To take the play out of a milling table's screw, the operator turns a knob on the saddle's front, and this shaft must then shift a yoke deep inside by 0.7 mm against 3 kN, hold it there by itself, and let it back by 1 mm when turned the other way. From the saddle's front face inward, it runs in a 16 mm bore down to 177 mm and again from 214 to 232 mm, passes the yoke's slot, 13.05 mm wide, from 232 to 296 mm, and ends in a 10 mm bore from 296 to 314 mm; outside, the knob has a 14 mm bore, 31 mm deep. It is pushed in from the front, coolant must not follow it, and the yearly number is 200.

A small, strong stroke from a knob asks for an eccentric. It is 13 mm across and stands 1 mm off the axis. Turned 45 degrees past its middle it shifts the yoke 0.7 mm, and turned the other way it gives 1 mm.

The sizes nest. The eccentric reaches 7.5 mm from the axis, so it passes the 16 mm bore. With 2 mm of throw it would reach 8.5 mm and jam. The 9.95 mm pilot lies wholly within the eccentric's outline, so C45 bar can be turned between offset centres and again between true ones. Centre holes 1 mm apart would run into each other, so the bar is left longer at both ends, the eccentric is turned first, and the offset centres are cut off before the true ones are drilled.

With the load spread over the slot's 64 mm, 3 kN bends the eccentric with about 110 MPa. The load's lever about the axis is only 0.7 mm, so a friction coefficient of about 0.06 at yoke and bores holds the setting.

The same friction makes it too stiff for a bare hand. At a coefficient of 0.1, 3 kN asks for 2.1 N m for the lever and 3.9 N m for friction, together 6 N m, and a hand gives the knob's smooth 44 mm grip about 4 N m. So the knob's designer is asked for a hole for an 8 mm bar, 8.5 mm across and 35 mm deep, square to the axis and 40 mm in front of the saddle's face; the shaft ends at 30 mm and stays clear of it. The bar reaches 100 mm from the axis, and 60 N at its end turns the shaft. The hole is on top when the eccentric points up, so that tightening swings the bar to the upper left, where nothing is in its way. On the right it would strike the table's lock lever, and from the left it would swing down onto the knee's guide after about 18 of the 45 degrees.

A groove 10 mm behind the face takes a 12 x 2.5 O-ring against coolant. The front end is 14.02 mm, tight in the knob.

The part in CadQuery (millimetres):

```python
"""Backlash shaft. z = 0 is the saddle's front face and z points out of it, so depths in the saddle are negative."""

import cadquery as cq

PRESS = 0.02
RUN = 0.05
O_RING, O_RING_GROOVE, O_RING_AT = (12, 2.5), 3.3, -10  # ISO 3601: bore and cord; the groove's width and place
SADDLE_Y = (-632, -188)
TABLE_Y = -368
KNOB_CAM = 13
KNOB_THROW = 1
KNOB_REACH = TABLE_Y - SADDLE_Y[0]
YOKE_HALF = 32
SLEEVE_WALL_HALF = 50

shaft = (
    cq.Workplane("XY", origin=(0, 0, YOKE_HALF - KNOB_REACH))
    .circle((16 - RUN) / 2)
    .extrude(KNOB_REACH - YOKE_HALF)
    .faces(">Z")
    .workplane()
    .circle((14 + PRESS) / 2)
    .extrude(30)
    .faces("<Z or >Z")
    .edges()
    .chamfer(0.5)
)

cam = (
    cq.Workplane("XY", origin=(0, KNOB_THROW, -YOKE_HALF - KNOB_REACH))
    .circle(KNOB_CAM / 2)
    .extrude(2 * YOKE_HALF + 1)
)

journal = (
    cq.Workplane("XY", origin=(0, 0, -SLEEVE_WALL_HALF - KNOB_REACH))
    .circle((10 - RUN) / 2)
    .extrude(SLEEVE_WALL_HALF)
    .faces("<Z")
    .edges()
    .chamfer(0.5)
)

o_ring_groove = (
    cq.Workplane("XY", origin=(0, 0, O_RING_AT - O_RING_GROOVE / 2))
    .circle(O_RING[0])
    .circle(O_RING[0] / 2)
    .extrude(O_RING_GROOVE)
)

result = shaft.union(cam).union(journal).cut(o_ring_groove)
```
